- Magnetic frame of an overload trip: it leads flux from a plunger in a brass tube to a hinged armature, and carries both.
- Datum: the tube's axis, at the level of the seat under the yoke; y to the supply end, z up.
- Tube: 8 mm outside, passing through.
- Seat: a recess 11.3 mm wide round a 4 mm screw at y -27.5, and a 2.4 mm locating pip at y -10.
- Two brass pins, 2 mm, lie across: the armature's hinge at y 11, z 25, and its rest at y 13.1, z 18.
- Armature: 11.6 mm wide at the hinge. Its tail, 6.6 mm wide, hangs down and swings toward +y; iron facing the tail would hold it back.
- A coil wire, 4.5 mm thick, rises past the yoke at x 7.25, y about -16.
- Indoors, dry. Three per breaker: 300,000 a year.

Flux has to get from the tube to the hinge without passing the armature's tail. The yoke therefore splits into two uprights, 12 mm apart inside, which feed the armature through its ears and leave the tail free between them.

DC01 is a soft low-carbon steel that carries flux well and folds easily, so one 2 mm strip is pierced and folded in a progressive die. The neck before the uprights has 9 × 2 = 18 mm² of iron and the two uprights 2 × 4.8 × 2 = 19 mm², so the path doesn't narrow there. Beside the 8.1 mm tube hole the plate widens to 14.6 mm, leaving 3.25 mm on each side.

Behind the tube it is only 9 mm wide, which keeps it 0.5 mm from the coil wire.

The pin holes are 1.95 mm, to grip 2 mm pins. They are drilled in line after folding, so that the hinge runs square.

The model, in CadQuery:

```python
"""Yoke. Two uprights carry the flux to the armature's ears, so that no iron holds its tail back."""

import cadquery as cq

PLAY = 0.1
DASHPOT_Y, TRIP_SCREW_Y, YOKE_Z, YOKE_T, YOKE_W = 120, 92.5, 21.5, 2, 11
REST_PIN, PIP_Y, PIP_D = (133.1, 39.5), 110, 2.4
HINGE = (131, 46.5)
HINGE_D = 2
EAR_X = 6
TUBE_D = 8

t, screw, x, neck = YOKE_T, TRIP_SCREW_Y - DASHPOT_Y, EAR_X + YOKE_T, 4.5
front, heel, back, knuckle, top = HINGE[0] - 3, HINGE[0] + 1.8, REST_PIN[0] + 2.2, YOKE_Z + 2 * t, HINGE[1] + 3

# Flat base, with the holes for the dashpot tube, the trip screw and the pip
half = [
    (YOKE_W / 2, screw - 5),
    (YOKE_W / 2, screw + 6),
    (neck, screw + 8),
    (neck, -7),
    (7.3, -3),
    (7.3, 3),
    (neck, 6),
    (neck, front - DASHPOT_Y),
]
base = (
    cq.Workplane("XY")
    .polyline(half + [(-u, v) for u, v in half[::-1]])
    .close()
    .extrude(t)
    .edges("|Z and (not >Y)")
    .filter(lambda e: abs(e.Center().x) < 7)
    .fillet(1)
    .edges("|Z")
    .filter(lambda e: abs(e.Center().y + 3) < 0.01)
    .fillet(4)
    .edges("|Z")
    .filter(lambda e: abs(e.Center().y - 3) < 0.01)
    .fillet(3)
    .faces(">Z")
    .workplane(origin=(0, 0, 0))
    .hole(TUBE_D + PLAY)
    .pushPoints([(0, screw)])
    .hole(4.5)
    .pushPoints([(0, PIP_Y - DASHPOT_Y)])
    .hole(PIP_D + PLAY)
)

# Strip bent up at both sides, with inside radius t / 2
bend = (
    cq.Workplane("XZ", origin=(0, heel - DASHPOT_Y, 0))
    .polyline([
        (-x, 0), (x, 0), (x, 2 * t), (EAR_X, 2 * t),
        (EAR_X, t), (-EAR_X, t), (-EAR_X, 2 * t), (-x, 2 * t),
    ])
    .close()
    .extrude(heel - front)
    .edges("|Y and (not (<Z or >Z))")
    .fillet(t / 2)
    .edges("|Y and <Z")
    .fillet(t / 2 + t)
)

# Uprights, with the holes for the hinge and the rest pin
side = (EAR_X, -DASHPOT_Y, -YOKE_Z)
upright = (
    cq.Workplane("YZ", origin=side)
    .polyline([
        (front, knuckle),
        (heel, knuckle),
        (heel, REST_PIN[1] - 8),
        (back, REST_PIN[1] - 3),
        (back, top),
        (front, top),
    ])
    .close()
    .extrude(t)
    .edges("|X and (not <Z)")
    .fillet(2)
    .faces(">X")
    .workplane(origin=side)
    .pushPoints([HINGE, REST_PIN])
    .hole(HINGE_D - 0.05)
)

result = base.union(bend).union(upright).union(upright.mirror("YZ"))
```
